An actuator swings on two level pins, one on each side of its round steel housing. Please design the pin; we need 600 a year, two for each unit. Measured from the housing's axis, there is a flat spot face at 61.5 mm with a 25 mm hole in its middle, 5.5 mm deep. The spot face is 37 mm across. The customer's bush has a 25 mm bore and runs from 76.5 to 106.5 mm. The housing must not rub on the bush's face.

Each pin carries 3.95 kN across its axis, in either direction, while it rocks slowly. It works outdoors, in dust and rain, and has to stay on the housing for life.

For a joint that is never undone I weld the pin on, so it is turned from S355 bar. A 5 mm spigot drops into the hole and sets the position before welding.

A 36 mm collar fills the spot face and runs out to 76 mm. It ends 0.5 mm short of the bush, keeps the housing away from it and gives the weld a long seam. The bending moment is largest there: 3,950 × 29.75 mm on 36 mm diameter is 26 MPa. But only the seam ties the collar to the housing, so it must be a fillet weld all round with a 5 mm throat, which also keeps rain out of the hole. Its section modulus is π × 36² × 5 / 4 = 5,090 mm³, and the weld sees 23 MPa. When the full load reverses, that is a range of 46 MPa, which a fillet weld bears some 900,000 times. At the journal's root the lever is 15.25 mm, and the stress on 25 mm is about 40 MPa, far below what S355 yields at.

The journal is 30 mm long and 24.96 mm across, a running fit in the bush. Its end has a 1.5 mm chamfer to find the bore, and the collar's outer edge a 3 mm one.

The part in OpenSCAD (millimetres):

```openscad
// Trunnion. Z runs outward along the pin from 0 on the spot face, 61.5 mm from the housing's axis.

$fn = 96;

SLIP = 0.04;
TRUNNION_D = 25;
TRUNNION_L = 30;
TRUNNION_COLLAR_D = 36;
TRUNNION_COLLAR_L = 14.5;
TRUNNION_SOCKET = 5;

end = TRUNNION_COLLAR_L + TRUNNION_L;
d = TRUNNION_D - SLIP;  // 25 f9 for the customer's bush

module trunnion() {
    rotate_extrude()
        polygon([
            [0, -TRUNNION_SOCKET],
            [d / 2 - 0.5, -TRUNNION_SOCKET],
            [d / 2, -TRUNNION_SOCKET + 0.5],
            [d / 2, 0],
            [TRUNNION_COLLAR_D / 2, 0],
            [TRUNNION_COLLAR_D / 2, TRUNNION_COLLAR_L - 3],
            [TRUNNION_COLLAR_D / 2 - 3, TRUNNION_COLLAR_L],
            [d / 2, TRUNNION_COLLAR_L],
            [d / 2, end - 1.5],
            [d / 2 - 1.5, end],
            [0, end]
        ]);
}

trunnion();
```
